A crank moves a robot's forearm through a drive link. This pin stands out from the crank and carries the link's bearings.

Distances are along the pin from the middle of the link's eye; the crank is on the minus side.
- Crank: ductile iron, with a 62 mm H7 bore from -34 to -92; its boss is 100 mm across.
- Bearings: two taper rollers, 50 x 80 x 20. Their inner rings end at -23 and +23.
- A washer at +23 clamps the inner rings, with one M10 screw. A picked shim, about 0.5 mm thick, lies between washer and pin and sets the preload.
- Seal: a lip for a 60 mm shaft runs from -31 to -24.
- Load: 64 kN across the pin at 0, reversing.
- The pin must not creep in the crank.
- One robot has one pin; 300 are built a year.

The pin is held at one end only, so bending decides. The weakest section is the 50 mm journal at its shoulder, 23 mm from the load: 64 kN x 23 mm on 12,270 mm³ gives 120 MPa. At the crank's face the pin is 62 mm thick, and the stress is 93 MPa. Quenched and tempered 42CrMo4 bears about 350 MPa of reversing bending on a plain turned shaft of this size. But a sharp inner corner at the journal's shoulder would raise the 120 MPa about threefold, to 360 MPa, and leave no margin. That corner therefore has a radius of 0.8 mm, which the bearing's own 1 mm corner clears; it raises the stress about 2.5 times, to 300 MPa, which leaves 50.

The shank is pressed in over 58 mm. To make it 0.04 mm over the bore's nominal size would be too little: an H7 bore may itself be 0.03 mm over, so the fit would grip with only 9 to 35 MPa, while the tilting load takes up to 85 MPa off it at the bore's mouth. There the pin would rock and fret. The shank is therefore sized 0.12 mm over the measured bore; the program draws it at 62.12 mm, for a bore of 62. Pressing flattens the turned surfaces by about 0.01 mm, and the 0.11 mm that remains gives 97 MPa; the press then puts about 280 MPa into the boss, under the 320 MPa proof stress of EN-GJS-500-7. A 92 mm head, 8 mm thick, stops it at the crank's back; four M6 screws keep it from creeping out or turning.

Between shank and journal lies a 60 mm land for the seal. Its shoulder at -23 also carries the first bearing. The journal ends at 22.5, half a millimetre short, which leaves the shim its room.

Seats, land and shank are turned in one chucking, to keep them in line.

CAD program (CadQuery, mm):

```python
"""Crank pin."""

import cadquery as cq

# A taper roller bearing: bore, outside, width in all, width of the outer ring, and the least bore that clears its cage.
CRANK_BEARING = (50, 80, 20, 15.5, 77)
EYE_HALF = 31
PIVOT_GAP = 3
SHORT_SPACER = 6
SHIM = (12, 18, 0.5)  # between pin and end washer; its thickness is picked to set the bearings' preload
CARRIER_FACE = -EYE_HALF - PIVOT_GAP
CRANK_SEAL = (60, 72, 7)
CRANK_SHANK, CRANK_PRESS, CRANK_BACK, CRANK_HEAD = 62, 0.12, 92, (92, 8)  # the press is over the measured bore
CRANK_FILLET = 0.8  # at the journal's shoulder; it clears the bearing's 1 mm corner
CRANK_CONE_END = SHORT_SPACER / 2 + CRANK_BEARING[2]
CRANK_JOURNAL, CRANK_SEAT = (CRANK_BEARING[0] - 0.01) / 2, (CRANK_SHANK + CRANK_PRESS) / 2

head_r = CRANK_HEAD[0] / 2
seal_r = CRANK_SEAL[0] / 2
bottom = -CRANK_BACK - CRANK_HEAD[1]
top = CRANK_CONE_END - SHIM[2]

# Radius and height, for a revolve about Z.
pin = (
    cq.Workplane("XZ")
    .moveTo(0, bottom)
    .lineTo(head_r - 1, bottom)
    .lineTo(head_r, bottom + 1)
    .lineTo(head_r, -CRANK_BACK - 0.5)
    .lineTo(head_r - 0.5, -CRANK_BACK)
    .lineTo(CRANK_SEAT, -CRANK_BACK)
    .lineTo(CRANK_SEAT, CARRIER_FACE)
    .lineTo(seal_r, CARRIER_FACE + 2)
    .lineTo(seal_r, -CRANK_CONE_END - 1)
    .lineTo(seal_r - 1, -CRANK_CONE_END)
    .lineTo(CRANK_JOURNAL + CRANK_FILLET, -CRANK_CONE_END)
    .tangentArcPoint((CRANK_JOURNAL, -CRANK_CONE_END + CRANK_FILLET), relative=False)
    .lineTo(CRANK_JOURNAL, top - 1)
    .lineTo(CRANK_JOURNAL - 1, top)
    .lineTo(0, top)
    .close()
    .revolve(360, (0, 0), (0, 1))
)

# M10 tapped 20 deep, with its 8.5 drill three pitches deeper
tapped_hole = (
    cq.Workplane("XZ", origin=(0, 0, top))
    .polyline([(0, 0), (5, 0), (5, -20), (4.25, -20), (4.25, -24.5), (0, -24.5 - 0.6 * 4.25)])
    .close()
    .revolve(360, (0, 0), (0, 1))
)

head_screws = (
    cq.Workplane("XY", origin=(0, 0, bottom))
    .polarArray(78 / 2, 45, 360, 4)
    .circle(6.6 / 2)
    .extrude(CRANK_HEAD[1])
)

result = pin.cut(tapped_hole).cut(head_screws)
```
